- Seals a 2 inch hose coupling between a flat floor and the flat nose of a hose adapter. It is also the spring that keeps the coupling's cam arms shut.
- Heights are from the floor. The recess is 67.4 mm across and 6.5 mm high, under an edge that narrows to 63.5 mm.
- The floor has a 50 mm flow opening in its middle.
- The nose is 63.0 mm across. It stops at height 5.35 mm, after passing through about 5.15 mm as the arms go over centre.
- It goes in by hand through the 63.5 mm bore, and must stay put when the adapter is pulled out.
- Water, liquid fertiliser and mild chemicals at 5.2 bar, outdoors; no oil or fuel.
- 50,000 a year, plus spares.

With no oil in the line, EPDM is the natural rubber to pick: it stands water, fertiliser and weather. At 60 Shore A it folds through the bore by hand and still pushes back on the arms.

The section is a plain rectangle, which seals on both flat faces. At 6.35 mm thick it fits under the edge with 0.15 mm to spare. The nose squeezes it by 1.0 mm, or 16%, and by about 1.2 mm on the way.

An outside diameter of 66.7 mm leaves 0.35 mm a side in the recess and puts 1.6 mm of rim under the edge. The 50.8 mm hole keeps the rubber 0.4 mm back from the flow opening, and the squeezed rubber can bulge inward.

It is compression moulded, with the flash line on the edges of one face, so that no parting line crosses the flats that seal.

The model, in FreeCAD:

```python
"""Gasket."""

import FreeCAD as App
import Part
from FreeCAD import Vector

GASKET_OD, GASKET_ID, GASKET_T = 66.7, 50.8, 6.35

outer = Part.makeCylinder(GASKET_OD / 2, GASKET_T)
inner = Part.makeCylinder(GASKET_ID / 2, GASKET_T)

result = outer.cut(inner)
Part.show(result)
```
